Four stainless M6 countersunk screws come up through a steel plate into the floor of a plastic prosthetic socket, on a 36 mm square. Each needs a nut at the top of a 24.3 mm stack of glass-filled nylon, for the most part a column 16.6 mm across with a 10.4 mm hole. The screw's tip reaches 25 mm above the plate. The rim of a cover lies over the nuts, 28 mm above the steel plate, so nobody can hold them while the screws are tightened from below. Each step brings 140 N m on the joint, or 1.9 kN of lift on each of two screws, for millions of cycles, and the screws must not loosen as the nylon creeps. It is a wet place. The yearly need is 6,000.

An ordinary nut on top would put all the preload through 24 mm of creeping nylon. This one has a 10 mm sleeve that reaches down through the stack to the steel plate. Under its head it is 24.2 mm long, 0.1 mm less than the plastic: the screw squeezes the nylon by that much and then tightens metal on metal. With 0.2 mm it might never get there. The column has about 131 mm² of section, so 0.2 mm would take 6.5 kN in moist nylon (6 GPa) and 10 kN in dry (9.5 GPa), and a stainless M6 screw of class 70 gives about 6 kN. The 0.1 mm takes 3.2 kN moist or 5.1 kN dry. Dry, a stack only 0.02 mm too high would still keep the sleeve off the plate, so the nylon must be conditioned to moist before assembly; then the sleeve seats with up to 0.18 mm of squeeze. Moulded heights can stray by 0.1 mm, so the sleeve's final length must be set 0.1 mm under the stack as measured on conditioned mouldings.

The head is 18 mm across, cut to 12 mm by two flats. One of them lies against the wall of a moulded pocket and stops the nut turning. It bears on about 114 mm² of nylon. There 0.1 mm of squeeze gives 28 MPa in moist nylon, and the 1.9 kN of a step adds at most 17 MPa. At 3.5 mm thick it stays 0.2 mm under the cover.

The thread starts only 11 mm up. Below that the bore is clear, so a longer piece of the screw can stretch, and 14 mm of thread is still engaged. 7075 aluminium is strong enough for it and light; anodising protects it.

The model, in build123d:

```python
"""Lock nut. A sleeve nut that reaches down toward the steel plate, to carry the screw's preload through metal."""

from build123d import *

NUT_D = 10
NUT_HEAD_D = 18
NUT_AF = 12
NUT_HEAD_T = 3.5
NUT_SEAT, NUT_SQUEEZE, NUT_PLAIN = 24.3, 0.1, 11  # the nut's sleeve is so much shorter than the plastic, and has no thread so far up


def turned(outline):
    """A round piece about z, from its half section as (radius, z)."""
    with BuildPart() as piece:
        with BuildSketch(Plane.XZ):
            with BuildLine():
                Polyline(*outline, close=True)
            make_face()
        revolve(axis=Axis.Z)
    return piece.part


LOW = (Align.CENTER, Align.CENTER, Align.MIN)
NUT_TOP = NUT_SEAT + NUT_HEAD_T
NUT_OUTSIDE = [(NUT_D / 2 - 0.3, NUT_SQUEEZE), (NUT_D / 2, NUT_SQUEEZE + 0.3), (NUT_D / 2, NUT_SEAT), (NUT_HEAD_D / 2, NUT_SEAT), (NUT_HEAD_D / 2, NUT_TOP)]
NUT_BORE = 6.4

with BuildPart() as nut:
    add(turned([*NUT_OUTSIDE, (3, NUT_TOP), (3, NUT_PLAIN), (NUT_BORE / 2, NUT_PLAIN), (NUT_BORE / 2, NUT_SQUEEZE)]))
    Box(NUT_AF, 2 * NUT_HEAD_D, NUT_TOP, align=LOW, mode=Mode.INTERSECT)

result = nut.part
```
